This block backs up the end stop of a robot joint. A crushable stack, 56 mm long and 20 mm across, stands on one end of it and is hit by a pin on the joint's other link.

Datum is the underside of the reducer's flange, on the joint's axis. The flange offers two M12 bolt places on a 304 mm circle, 11.25° to each side of the block's middle, with counterbores 18.5 mm wide and 15 mm deep. The stack has an M8 stud 10 mm long. Its axis lies 15 mm below the flange, tangent to the 304 mm circle at the stack's mid-length, 35° from the block's middle. Half of the blocks carry the stack on the left, half on the right.

The peak push is 36 kN. The room is 30 mm deep, between radii of 136 and 169 mm. It is dry and covered. We need 1,200 a year.

The push arrives off to one side of the two bolts, so one of them takes about 32 kN sideways. That is too much to leave to friction. An 18.5 mm pocket, 6 mm deep, round each bolt takes a shear sleeve that also stands in the flange's counterbore. The pocket wall sees 32,000 / (18.5 x 6) = 290 MPa. Mild steel would yield, so the block is tempered 42CrMo4.

It is an arc 28 mm wide, laser cut from 25 mm plate, which leaves 5 mm to the other link's face. The bolt heads sink 12 mm and lie flush, with a 7 mm web between head and sleeve. Each end is cut square to the stack, so that the face takes the push and the M8 thread only holds the stack on.

Both ends are tapped, so one part serves left and right. It is zinc plated.

CAD program (FreeCAD, mm):

```python
"""Large stop block. z = 0 is the face in which the bolt heads lie flush; the flange's underside, the brief's datum, is z = 25."""

import math
import FreeCAD as App
import Part
from FreeCAD import Vector


def along(reach, angle, z=0):
    return Vector(reach * math.cos(math.radians(angle)), reach * math.sin(math.radians(angle)), z)


PITCH = 1.25
CLEAR = 13.5  # ISO 273
HEAD = 18  # ISO 4762

case_pcd = 304
case_count = 16


def block_spots(z=0):
    """The two places of the case's bolt circle that a stop block takes."""
    return [along(case_pcd / 2, side * 180 / case_count, z) for side in (1, -1)]


BUFFER_H = 6
BUFFER_Z = 10
CRUSH_L = 47
CRUSH_END = 3
CRUSH_STUD = 10
STOP_REACH = CRUSH_L + CRUSH_END + BUFFER_H
STOP_T = 25
STOP_SUNK = 12
SHEAR_SUNK = 6  # a sleeve round each bolt stands so deep in the block, and in the case's counterbore; it bears 46 kN of shear, against 32
width, angle = 28, 35  # width, and the angle from the block's middle to the crush tube's


def stop_bolt_holes():
    holes = [Part.makeCylinder((HEAD + 1) / 2, STOP_SUNK, spot) for spot in block_spots()]
    holes += [Part.makeCylinder((HEAD + 0.5) / 2, SHEAR_SUNK, spot) for spot in block_spots(STOP_T - SHEAR_SUNK)]
    holes += [Part.makeCylinder(CLEAR / 2, STOP_T, spot) for spot in block_spots()]
    return holes


def buffer_taps():
    """The crush tube lies along a tangent to the pin's path."""
    d = 8
    depth = CRUSH_STUD + 2
    core = d / 2 - PITCH / 2
    core_depth = depth + 2 * PITCH
    holes = []
    for side in (1, -1):
        inward = along(1, side * (angle - 90))
        start = along(case_pcd / 2, side * angle, BUFFER_Z) + inward * (STOP_REACH / 2)
        holes += [
            Part.makeCylinder(d / 2, depth, start, inward),
            Part.makeCylinder(core, core_depth, start, inward),
            Part.makeCone(core, 0, core * math.tan(math.radians(20)), start + inward * core_depth, inward),
        ]
    return holes


def stop_blank():
    inner, outer = (case_pcd - width) / 2, (case_pcd + width) / 2

    def corner(r, side):
        # the end faces stand square to the crush tubes
        return along(r, side * (angle - math.degrees(math.asin(STOP_REACH / 2 / r))))

    profile = Part.Wire([
        Part.Arc(corner(outer, -1), Vector(outer, 0, 0), corner(outer, 1)).toShape(),
        Part.LineSegment(corner(outer, 1), corner(inner, 1)).toShape(),
        Part.Arc(corner(inner, 1), Vector(inner, 0, 0), corner(inner, -1)).toShape(),
        Part.LineSegment(corner(inner, -1), corner(outer, -1)).toShape(),
    ])
    return Part.Face(profile).extrude(Vector(0, 0, STOP_T))


stop = stop_blank()
for hole in stop_bolt_holes() + buffer_taps():
    stop = stop.cut(hole)

result = stop.removeSplitter()
Part.show(result)
```
